Joins the hood of a pool robot to its debris tray at one side, arching over the wheel. Datum: x from the robot's middle, y from the wheel's axle, z from the floor, in mm.

- Tray: two 3 mm pivot pins along y, at x 144.5, y ±67, z 39.3, each between lugs 18 apart, under a flange whose underside is at z 43.3
- Hood ledges at z 80, y ±61, 8 wide, each with a ridge 1.2 high; the ridge's holding face slopes 50° and starts at x 146.3
- Hood fender: radius 57 about z 44, with a shoulder at each end up to z 78.8 and out to y ±66, all out to x 153; the wheel opening's lip has radius 51.5 and reaches x 156; both are measured at z 44, and their outer faces lean in 1° going up
- Must swing out 30° to free the hood
- Hangs 29 N of full tray from the hood when the robot is lifted
- Opened and shut by one hand, under 30 N at the top, without tools
- Sun, chlorinated water; opened after every clean
- Two per robot, 100,000 a year

Frequent snapping calls for a tough plastic that bends, so I mould the arch in PC-ABS, with its hooks and springs in one piece. Plain PC-ABS turns brittle in the sun, so the grade must be UV-stabilised.

Two hooks turn on the tray's pins. In each shoulder a slot frees a finger about 2 mm thick, with a wedge-shaped bead that drops behind the hood's ridge. The crown is 67 mm above the pivot and the ridges 41 mm, so 15 N at the crown puts 15 × 67 / 41 = 25 N on the two ridges. That force is an estimate still to be tested.

Thin fingers shouldn't carry the tray. Two ribs under the crown lie on the fender and take most of the 29 N. A ramp leads each over the fender's edge on closing. Pads stop the arch when shut, and a heel on each hook stops it at 30°.

The inner edge has a radius of 53 mm and clears the wheel opening's lip. Both ends are alike, so one tool serves left and right.

CAD program (build123d, mm):

```python
"""Latch. The one at +x."""

import math
from build123d import *

X, Y, Z = Vector(1, 0, 0), Vector(0, 1, 0), Vector(0, 0, 1)
SIDES = (1, -1)
DRAFT = 1
RIM_Z = 46
ARCH_Z = 44
FENDER_R = 57
FENDER_X = 153
LATCH_X = 144.5
LATCH_Z = 39.3
LATCH_Y = 67
LATCH_W = 17.4
LATCH_FACE = 157.3
CATCH_Z = 80
CATCH_Y = 61
BEAD_X = 146
FINGER_ROOT = 52
BEAD_FLANK = 55
BEAD_R = 0.5


def tan(degrees):
    return math.tan(math.radians(degrees))


def turned(x, y, degrees):
    c, s = math.cos(math.radians(degrees)), math.sin(math.radians(degrees))
    return x * c - y * s, x * s + y * c


def peg(at, d, length, way=Z, draft=DRAFT):
    """A round boss or core pin, d across at its root."""
    root = Plane(at, z_dir=way)
    return Solid.make_cone(d / 2, d / 2 - length * tan(draft), length, root) if draft else Solid.make_cylinder(d / 2, length, root)


def brick(x0, x1, y0, y1, z0, z1):
    return Solid.make_box(abs(x1 - x0), abs(y1 - y0), abs(z1 - z0), Plane((min(x0, x1), min(y0, y1), min(z0, z1))))


def shape(points, r=0):
    """A flat outline with rounded corners; a third number gives a corner its own radius."""
    clockwise = sum(a[0] * b[1] - b[0] * a[1] for a, b in zip(points, points[1:] + points[:1])) < 0
    face = Face(Wire.make_polygon([p[:2] for p in (points[::-1] if clockwise else points)]))
    for x, y, *own in points:
        if radius := own[0] if own else r:
            face = face.fillet_2d(radius, [face.vertices().sort_by_distance((x, y, 0))[0]])
    return face


def oblong(w, l, r=0, x=0, y=0):
    return shape([(x - w / 2, y - l / 2), (x + w / 2, y - l / 2), (x + w / 2, y + l / 2), (x - w / 2, y + l / 2)], r)


def pad(face, start, end, draft=DRAFT, on=Plane.XY):
    """The outline drawn from one height to another, narrowing by the draft on its way."""
    solid = Solid.extrude(face, Z * abs(end - start))
    if draft:
        solid = solid.draft([f for f in solid.faces() if abs(f.normal_at().Z) < 0.5], Plane.XY, draft)
    return (solid if end > start else solid.mirror(Plane.XY)).moved(on.location * Location((0, 0, start)))


def spun(profile):
    """A profile of (radius, z) turned about Z."""
    return Solid.revolve(shape(profile).moved(Plane.XZ.location), 360, Axis.Z)


def rounded(face, *corners):
    """The face with the corners nearest each (x, y, radius) rounded, and their mirror images."""
    for x, y, r in corners:
        face = face.fillet_2d(r, [face.vertices().sort_by_distance((s * x, y, 0))[0] for s in SIDES])
    return face


def arch(r, bottom):
    """A wheel arch in (y, z), its legs spread for draft."""
    y, z = turned(r, 0, 2)
    foot = y + (ARCH_Z + z - bottom) * tan(2)
    return Face(Wire([Edge.make_three_point_arc((y, ARCH_Z + z), (0, ARCH_Z + r), (-y, ARCH_Z + z)),
                      *Wire.make_polygon([(-y, ARCH_Z + z), (-foot, bottom), (foot, bottom), (y, ARCH_Z + z)], False).edges()]))


def latch_outline(under=0):
    """The latch's outer edge in (y, z), or an edge so far inside it."""
    r, top = FENDER_R + 5 - under, CATCH_Z + 3.8 - under
    y = math.sqrt(r ** 2 - (top - ARCH_Z) ** 2)
    foot, low = 80 - under, LATCH_Z + under
    edges = Wire.make_polygon([(-y, top), (under - 72, top), (-foot, low), (foot, low), (72 - under, top), (y, top)], False).edges()
    outline = Face(Wire([Edge.make_three_point_arc((y, top), (0, ARCH_Z + r), (-y, top)), *edges]))
    return rounded(outline, (y, top, 22 + under), (72, top, 5.5 - under), (foot, low, 4 - under))


def latch_catch_room(end):
    """Frees the shoulder's inner part, which springs as a finger."""
    back, top = LATCH_FACE - 2.6, CATCH_Z + 2
    room = shape([(BEAD_X + 1.5, CATCH_Z - 5), (back + 0.4, CATCH_Z - 5), (back + 0.4, top), (152.7, top), (152.7, 100), (150.3, 100), (150.3, top),
                  (BEAD_X + 1.5, top)])
    return pad(room, -end * 85, -end * FINGER_ROOT, 0.55, Plane.XZ)


def latch_pin_hole(end):
    return peg((LATCH_X, end * (LATCH_Y + 9), LATCH_Z), 3.55, 18, Y * -end, 0.55)


back = LATCH_FACE - 2.6
with BuildPart() as latch:
    add(pad(latch_outline(), back, LATCH_FACE, 20, Plane.YZ))
    add(pad(latch_outline(), back, BEAD_X - 1.7, 1, Plane.YZ))
    add(pad(latch_outline(2.7), back, 143, 0, Plane.YZ).fuse(pad(latch_outline(2.2), 143, back, 2, Plane.YZ)), mode=Mode.SUBTRACT)
    # the wall stands deep only on the crown and the shoulders
    add(pad(shape([(140, 30), (152.2, 30), (152.2, 74), (146, CATCH_Z + 0.8), (140, CATCH_Z + 0.8)]), -90, 90, 0, Plane.XZ), mode=Mode.SUBTRACT)
    add([pad(shape([(back - 0.5, LATCH_Z - 0.5), (LATCH_FACE + 1, LATCH_Z - 0.5), (LATCH_FACE + 1, LATCH_Z + 5)]), -90, 90, 0, Plane.XZ),
         *(latch_catch_room(e) for e in SIDES)], mode=Mode.SUBTRACT)
    # each shoulder is open at its end, for the slide that forms its bead
    add([brick(140, BEAD_X + 2, e * (CATCH_Y - 4), e * 90, 70, CATCH_Z + 1.75) for e in SIDES], mode=Mode.SUBTRACT)
    # hooks under the flange, each with a heel that stops the latch open, and pads that stop it shut
    hook = shape([(back, LATCH_Z), (LATCH_X + 4.6, LATCH_Z - 0.4, 2), (LATCH_X + 2.4, LATCH_Z - 3.2, 2), (LATCH_X - 6, LATCH_Z - 3, 1.5),
                  (LATCH_X - 6, LATCH_Z + 1.15), (LATCH_X - 2.7, LATCH_Z + 1.45),
                  (LATCH_X - 1.4, LATCH_Z + 3.1, 1.5), (back + 0.5, LATCH_Z + 3.2)])
    add([pad(hook, e * LATCH_Y - 10, e * LATCH_Y + 10, 0,
             Plane.XZ).intersect(pad(oblong(LATCH_W + 0.3, 20, 0, -e * LATCH_Y, LATCH_Z), back + 1, 135, 0.55, Plane.YZ)).solid() for e in SIDES])
    add([pad(oblong(8, 2, 0.5, e * CATCH_Y, 69), back + 1, FENDER_X - 24 * tan(DRAFT) + 0.01, 1, Plane.YZ) for e in SIDES])
    # ribs that lie on the fender and take most of a full tray's weight off the fingers; a ramp leads each over the fender's edge
    edge = FENDER_X - FENDER_R * tan(DRAFT)
    crest = spun([(0, 140), (FENDER_R + 1.7, 140), (FENDER_R + 1.7, edge - 6), (FENDER_R + 0.25, edge - 2), (FENDER_R + 0.01, edge), (FENDER_R + 0.01, 160), (0, 160)])
    add([pad(oblong(2.2, 5, 0, e * 6, ARCH_Z + FENDER_R + 1), back + 1, edge - 5.5, 0.55, Plane.YZ).cut(crest.moved(Plane.YZ.location).moved(Location((0, 0, ARCH_Z))))
         for e in SIDES])
    # wedge-shaped beads that snap over the hood's ridges
    apex, root = CATCH_Z + BEAD_R - BEAD_R / math.cos(math.radians(BEAD_FLANK)), CATCH_Z + 2
    bead = shape([(BEAD_X, apex, BEAD_R), *((BEAD_X + s * (root - apex) / tan(BEAD_FLANK), root) for s in SIDES)])
    add([pad(bead, e * (CATCH_Y - 4), e * (CATCH_Y + 7), 0.55, Plane.XZ) for e in SIDES])
    toes = shape([(-58, LATCH_Z - 1), (58, LATCH_Z - 1), (52, RIM_Z + 1), (-52, RIM_Z + 1)])
    add([pad(face, 135, 160, 0, Plane.YZ) for face in (arch(FENDER_R - 4, 30), toes)], mode=Mode.SUBTRACT)
    # arrows on the crown
    arrow = pad(shape([(147, -2), (152, 0), (147, 2), (148.5, 0)]), ARCH_Z + FENDER_R + 3.5, ARCH_Z + FENDER_R + 5.05, 0)
    add([arrow.rotate(Axis((0, 0, ARCH_Z), X), e * a) for e in SIDES for a in (13, 19, 25)])
    add([latch_pin_hole(e) for e in SIDES], mode=Mode.SUBTRACT)

result = latch.part
```
